A laminated transformer core stands upright on a plate. One of these parts on each face clamps the laminations and carries the core; 3,000 a year.

Datum: centre of the core's face, x along it, y up, z outwards.
- Core 108 x 90 mm, 24 mm thick; M5 clamp screws at (±45, ±36)
- Plate at y = -46, with M5 threads at x = ±42, z = 15
- The wrapped coil stands 22.3 mm out of the face, 68.6 mm wide, from y = -23 to 21; don't touch it. Its inner insulation, 54 mm wide, reaches from y = -26.5 to 24.5, up to 9 mm out; the former inside that, 40 mm wide, reaches from y = -27 to 26.5, 2 mm out.
- Live copper 27 mm wide, centred on x = -3.5, comes out above the coil (y 26 to 29) and below it (y -29.5 to -26.5). Keep 2.5 mm clear.
- A hand pushes the core along z with 200 N at y = 36.
- Truck vibration; tools may knock the coil.

It needs to be a stiff ring with feet, from one piece. I press it from 2 mm S355 sheet: a laser-cut blank is drawn up into a cup, which is trimmed to a collar, while the lower edge is wiped out as a sill. Holes and notches are pierced last, so the draw can't distort them.

The collar is 72 x 54 mm inside and 11 mm high. It stiffens the narrow side limbs, and guards the coil's root, 1.7 mm away at the sides and about 0.9 mm at the rounded lower corners. Below, it clears the inner insulation by 0.5 mm. Notches 33 mm wide, reaching to y = ±33, leave the live copper at least 3 mm.

The feet sit on the plate at y = -46. A sill 8 mm deep joins them under the coil, with gussets. The push tips the core about the far sill's bend, 15 + 24 + 5 = 44 mm from the near screws, and gives 200 x 82 / 44 = 373 N over those two screws. With only the foot's 16 mm width counted, that bends the sheet to about 245 MPa, below yield.

CAD program (OpenSCAD, mm):

```openscad
// Core frame.

$fn = 96;
eps = 0.1;

CLEAR_5 = 5.5;
CORE = 108;
CORE_LIFT = 1;
YOKE = CORE / 6;
WINDOW_H = CORE / 2;
CORE_H = WINDOW_H + 2 * YOKE;
CORE_BOLTS = [for (sx = [-1, 1], sy = [-1, 1]) [sx * (CORE - YOKE) / 2, sy * (CORE_H - YOKE) / 2]];
FRAME_T = 2;
FRAME_R = 3;
COLLAR_H = 11;
COLLAR_R = 7;
NOTCH_W = 33;  // notched above and below for the live copper
NOTCH_H = 66;
FOOT_X = 42;
FOOT_W = 16;
FOOT_OUT = 15;
SILL_OUT = 8;  // a flange under the coil joins the two feet
GUSSET = 10;
FLAG_X = -3.5;

floor = -CORE_H / 2 - CORE_LIFT;
heel = floor + FRAME_T + FRAME_R;
bent = FRAME_T + FRAME_R + 1;

// Section of a bent sheet: a short leg along x, a bend and an upright of that height.
module bent_strip(height) {
    r = FRAME_R + FRAME_T;
    steps = $fn / 4;
    polygon(concat(
        [[0, height]],
        [for (i = [0 : steps]) let (a = 180 + 90 * i / steps) [r + r * cos(a), r + r * sin(a)]],
        [[bent, 0], [bent, FRAME_T]],
        [for (i = [0 : steps]) let (a = 270 - 90 * i / steps) [r + FRAME_R * cos(a), r + FRAME_R * sin(a)]],
        [[FRAME_T, height]]
    ));
}

// The drawn collar around the window, with the radius at its root.
module collar() {
    x = CORE / 2 - YOKE - COLLAR_R;
    y = WINDOW_H / 2 - COLLAR_R;
    for (mx = [0, 1], my = [0, 1])
        mirror([mx, 0, 0]) mirror([0, my, 0])
            translate([x, y, 0]) {
                rotate_extrude(angle = 90)
                    translate([COLLAR_R, 0]) bent_strip(COLLAR_H);
                rotate([90, 0, 0]) linear_extrude(y)
                    translate([COLLAR_R, 0]) bent_strip(COLLAR_H);
                translate([-x, 0, 0]) rotate([90, 0, 90]) linear_extrude(x)
                    translate([COLLAR_R, 0]) bent_strip(COLLAR_H);
            }
}

module plate() {
    linear_extrude(FRAME_T)
        difference() {
            translate([-CORE / 2, heel]) square([CORE, CORE_H / 2 - heel]);
            // the collar's leg laps the edge of this opening
            offset(r = COLLAR_R + bent - eps)
                square([CORE - 2 * YOKE - 2 * COLLAR_R, WINDOW_H - 2 * COLLAR_R], center = true);
        }
}

module sill() {
    translate([-CORE / 2, floor, 0])
        rotate([90, 0, 90]) linear_extrude(CORE) bent_strip(bent);
}

module feet() {
    neck = FOOT_X - FOOT_W / 2;
    root = FRAME_T + FRAME_R;
    translate([0, floor + FRAME_T, 0])
        rotate([90, 0, 0]) linear_extrude(FRAME_T)
            difference() {
                union() {
                    for (m = [0, 1]) mirror([m, 0])
                        polygon([
                            [-eps, root], [CORE / 2, root], [CORE / 2, bent],
                            [neck + FOOT_W, FOOT_OUT], [neck, FOOT_OUT],
                            [neck - GUSSET, SILL_OUT], [-eps, SILL_OUT]
                        ]);
                    for (s = [-1, 1]) translate([s * FOOT_X, FOOT_OUT]) circle(FOOT_W / 2);
                }
                for (s = [-1, 1]) translate([s * FOOT_X, FOOT_OUT]) circle(CLEAR_5 / 2);
            }
}

union() {
    difference() {
        union() {
            plate();
            collar();
        }
        translate([FLAG_X - NOTCH_W / 2, -NOTCH_H / 2, -eps])
            cube([NOTCH_W, NOTCH_H, COLLAR_H + 2 * eps]);
        for (p = CORE_BOLTS)
            translate([p[0], p[1], -eps]) cylinder(h = FRAME_T + 2 * eps, d = CLEAR_5);
    }
    sill();
    feet();
}
```
